Four upright posts join the base and roof of a welded 19-inch cabinet, 2,030 mm high, for indoor use. Of 1,000 kg of equipment, one post carries up to 2,750 N.

Measure from the cabinet's outer vertical corner at mid-height: x inward across the width, y inward along the depth. The side flanges of base and roof have their outer faces at x = 2; their end flanges, 25 and 40 high, lie flush at y = 0 and begin at x = 30.5. Three beams, 50 high, at z = 0 and ±800 offer a weld face at x = 33 and end at y = 46. M5 screws for a neighbouring frame enter at x = 17, z = ±700. At one corner a door's lock cam must catch behind the post: spindle at x = 52, z = 110, reach 34, width 18, thickness 4, quarter turn. Cables run up the posts. We need 3,600 a year.

One post should serve all four corners, so both ends are alike and it can stand either way up. It is 2 mm steel, turret punched, folded to an unequal channel, welded in and powder coated.

The face is 35 wide. The outer leg, 38 deep, laps the side flanges of base and roof. The inner leg is 70 deep, which gives each beam 24 mm of lap. At the ends the inner leg is cut away for 25 mm to stand on the base, and the face is trimmed to 30 beside the end flanges. There 129 mm² remain: 2,750 N / 129 = 21 MPa.

Notches 70 high at z = ±110 let the cam in. It crosses the inner leg up to 30 mm below the spindle's height, and then holds behind 12 mm of the face. Drawn collars give the two M5 holes more thread than 2 mm sheet has. Eight slots, 6 x 20, take cable ties.

The model, in FreeCAD:

```python
"""Post. The origin is the cabinet's outer corner at mid-height; x points outward here, so the brief's x = 17 is -17."""

import FreeCAD as App
import Part
from FreeCAD import Vector

T = 2
M5 = 5
DRAWN_H = 1.8
CAB_H = 2030
POST_W, POST_OUTER, POST_INNER, POST_CUT = 35, 38, 70, 5
BASE_H = 25
ROOF_H = 40
AISLE_SCREW_X = 17
AISLE_SCREW_Z = (-700, 700)
LOCK_Z = 110


def block(x, y, z):
    """A box between the limits given for each axis."""
    return Part.makeBox(x[1] - x[0], y[1] - y[0], z[1] - z[0], Vector(x[0], y[0], z[0]))


def about(size, middle=0):
    return middle - size / 2, middle + size / 2


def long_edges(shape, y):
    """The edges that run the post's full height at the given y."""
    return [e for e in shape.Edges if e.Length > CAB_H / 2 and abs(e.CenterOfMass.y - y) < T / 2]


outline = [
    (-POST_W, POST_INNER), (-POST_W, 0), (0, 0), (0, POST_OUTER),
    (-T, POST_OUTER), (-T, T), (-POST_W + T, T), (-POST_W + T, POST_INNER),
]
points = [Vector(x, y, -CAB_H / 2) for x, y in outline]
post = Part.Face(Part.makePolygon(points + points[:1])).extrude(Vector(0, 0, CAB_H))
# the bends, inside and outside
post = post.makeFillet(T, long_edges(post, T))
post = post.makeFillet(2 * T, long_edges(post, 0))

for end in (-1, 1):
    for deep, high in ((POST_CUT, ROOF_H + T), (POST_INNER, BASE_H)):  # the inner flange stands on the base
        post = post.cut(block(about(2 * POST_CUT, -POST_W), (0, deep), about(2 * high, end * CAB_H / 2)))
    post = post.cut(block(about(2 * POST_CUT, -POST_W), (0, 12), about(70, end * LOCK_Z)))  # the lock's cam enters here

for i in range(8):  # for cable ties
    post = post.cut(block((-POST_W, -POST_W + T), about(6, POST_INNER - 12), about(20, -700 + 200 * i)))

# M5 holes, each through a collar that stands on the sheet at its point
for z in AISLE_SCREW_Z:
    collar = Part.makeCylinder((M5 + T) / 2, DRAWN_H, Vector(-AISLE_SCREW_X, T, z), Vector(0, 1, 0))
    hole = Part.makeCylinder(M5 / 2, 2 * T, Vector(-AISLE_SCREW_X, 0, z), Vector(0, 1, 0))
    post = post.fuse(collar).cut(hole)

result = post.removeSplitter()
Part.show(result)
```
